Please design the spool of a 5/2 air valve. Distances are in mm from its piston end at rest; it strokes 7 forward.

The body's bore is 9, with five chambers at 16.2-22.8, 28.7-33.3, 39.2-43.8, 49.7-54.3 and 60.2-66.8, their edges rounded 1 mm. At rest the third feeds the fourth and the second empties into the first. Switched, the third feeds the second and the fourth empties into the fifth. At mid-stroke everything is shut. Each path needs 40 mm².

Four oval seals are bought: 9.28 outside, 5 inside, 1.4 wide, for 6 to 8% squeeze. Sleeves of 8.9 bore guide the spool at 7.5-11.3 and 71.7-75.5, with O-rings just inside them.

The return spring, 6.9 across and 28.7 long at rest, bears on the cap at 86 and gives 26 to 47 N. A cup round it starts at 82.5. The piston pushes with up to 346 N.

Life is 10 million greased switchings; volume is 30,000 a year.

Rubber seals do the sealing, so the spool needs no lapped fit. I turn it from 6061-T6 with all grooves in one chucking, which keeps their spacing true. Hard anodising protects the ends, which slide in sleeves and O-rings.

The grooves stand at 20.3, 34.7, 41.3 and 55.7 mm. At mid-stroke each seal is then on full bore, just past a chamber's round. Their 5 mm floors squeeze the seals from 2.14 to 2.0 mm, or 6.5%.

Between seals the stem is 4.5 mm, which leaves a ring of 48 mm² for air. If the spool jams, it carries 346 N / 15.9 mm² = 22 MPa.

The lands are 8.7 mm, 0.1 mm a side inside the sleeves. At 74.5 mm long, the spool stops 1 mm short of the cap's cup. Both ends taper to 7.9 mm to enter the O-rings.

A pocket 7.2 mm wide and 17.2 mm deep takes most of the spring. It leaves 0.75 mm of wall behind the taper and 0.85 mm to the last groove.

CAD program (OpenSCAD, mm):

```openscad
// Spool.

$fn = 96;

BODY_L = 63;
END = BODY_L / 2;
PITCH = 10.5;
UNDERCUT_W = 4.6;
LAND_ROUND = 1;
EXHAUST_FROM = 2 * PITCH - UNDERCUT_W / 2;
FLANGE_T = 1.5;
BUMPER_T = 1.5;
STROKE = 7;
LAND_D = 8.7;
STEM_D = 4.5;
LEAD_L = 1.2;
LEAD_H = 0.4;
GROOVE_D = 5;
GROOVE_W = 1.5;
FLANK_TIP = 0.4;
FLANK_ROOT = 0.9;
SPOOL_X = -END - FLANGE_T - BUMPER_T - STROKE;
SPOOL_L = 74.5;
POCKET_D = 7.2;
POCKET_L = 17.2;
LAND_EDGES = [UNDERCUT_W / 2 + LAND_ROUND, EXHAUST_FROM - LAND_ROUND];
SEALS = [
    for (x = [-LAND_EDGES[1], -LAND_EDGES[0], LAND_EDGES[0], LAND_EDGES[1]])
        x - STROKE / 2 - SPOOL_X
];
eps = 0.01;

// (radius, z) from the piston's end to the spring's, with lead-ins for the end seals.
module spool_outline() {
    land = LAND_D / 2;
    low = land - LEAD_H;
    polygon([
        [0, 0], [low, 0], [land, LEAD_L],
        [land, SPOOL_L - LEAD_L], [low, SPOOL_L], [0, SPOOL_L]
    ]);
}

// (radius, z) round the room between each seal's flank and the next.
module spool_necks() {
    land = LAND_D / 2;
    stem = STEM_D / 2;
    tip = GROOVE_W / 2 + FLANK_TIP;
    root = GROOVE_W / 2 + FLANK_ROOT;
    for (i = [0 : len(SEALS) - 2]) {
        a = SEALS[i];
        b = SEALS[i + 1];
        polygon([
            [land + eps, a + tip], [land, a + tip], [stem, a + root],
            [stem, b - root], [land, b - tip], [land + eps, b - tip]
        ]);
    }
}

module spool() {
    difference() {
        rotate_extrude()
            difference() {
                spool_outline();
                spool_necks();
                for (z = SEALS)
                    translate([LAND_D / 2, z])
                        square([LAND_D - GROOVE_D, GROOVE_W], center = true);
            }
        translate([0, 0, SPOOL_L - POCKET_L])
            cylinder(d = POCKET_D, h = POCKET_L + eps);
    }
}

spool();
```
